The 10 mm ball screw of a small table slide is held lengthwise by a bought FK8 bearing unit, and this part carries the unit in the slide's channel against 550 N of thrust either way. The channel is 45 mm wide, the screw's axis lies 22 mm above its floor, the table's carriage passes 45 mm above the floor, and the floor has M4 countersunk holes from below at ±18 mm. The unit has a 28 mm pilot and four M3 screws on a 35 mm circle, at 45 degrees to the floor, and 100 lifts a year each need one of these parts.

Thrust at 22 mm above the floor tries to tip the part: 550 N x 22 mm = 12 N m. On a 12 mm thick plate the two M4 screws act 6 mm from the edge it would tip over, so each sees about 1.0 kN, or 115 MPa. A thinner plate would raise that in proportion.

It is milled from 6061-T6 plate, 44.9 mm wide, with 0.05 mm of play at each side, so the channel itself centres the screw. At 43 mm high it passes 2 mm under the carriage.

The 28 mm bore goes right through and takes the unit's pilot, with over 8 mm of metal at each side. The four M3 threads also go through. The M4 threads rise 9 mm from the bottom at ±18 mm, outside the bore and beside the lower M3 threads, with about 2 mm of metal between them.

The model, in OpenSCAD:

```openscad
// Support plate. X runs across the channel from the screw's axis, Y up from the underside of the channel's 7 mm floor, and Z along the screw from the face that takes the unit's flange.

$fn = 96;
eps = 0.01;

SIDES = [-1, 1];
PITCH = 0.7;  // M4
LEAD_IN = 0.5;
SEAT_PLAY = 0.05;  // a side, between the plate and the channel's walls
CROSS_CHANNEL_X = 22.5;
CROSS_FLOOR = 7;
CROSS_SCREW_Y = 29;
SUPPORT_T = 12;
BULKHEAD_Y = 50;
BULKHEAD_R = 1;
UNIT_PILOT = 28;
UNIT_PCD = 35;
UNIT_SCREW_M = 3;
SUPPORT_SCREW_X = 18;
BULKHEAD_SCREW_M = 4;
BULKHEAD_SCREW_LENGTH = 14;
BULKHEAD_SCREW_DEPTH = ceil(BULKHEAD_SCREW_LENGTH - CROSS_FLOOR + 1.5 * PITCH);

module bulkhead_outline() {
    x = CROSS_CHANNEL_X - SEAT_PLAY;
    offset(r = BULKHEAD_R)
        offset(delta = -BULKHEAD_R)
            translate([-x, CROSS_FLOOR])
                square([2 * x, BULKHEAD_Y - CROSS_FLOOR]);
}

// Bore for the support unit, with a 45 degree lead-in at the flange's face
module seat() {
    r = UNIT_PILOT / 2;
    translate([0, 0, -eps]) {
        cylinder(r = r, h = SUPPORT_T + 2 * eps);
        cylinder(r1 = r + LEAD_IN + eps, r2 = r, h = LEAD_IN + eps);
    }
}

module unit_screw_holes() {
    for (k = [0 : 3])
        rotate([0, 0, 45 + 90 * k])
            translate([UNIT_PCD / 2, 0, -eps])
                cylinder(d = UNIT_SCREW_M, h = SUPPORT_T + 2 * eps);
}

module bulkhead_screw_holes() {
    for (side = SIDES)
        translate([side * SUPPORT_SCREW_X, CROSS_FLOOR - eps, SUPPORT_T / 2])
            rotate([-90, 0, 0])
                cylinder(d = BULKHEAD_SCREW_M, h = BULKHEAD_SCREW_DEPTH + eps);
}

difference() {
    linear_extrude(height = SUPPORT_T)
        bulkhead_outline();
    translate([0, CROSS_SCREW_Y, 0]) {
        seat();
        unit_screw_holes();
    }
    bulkhead_screw_holes();
}
```
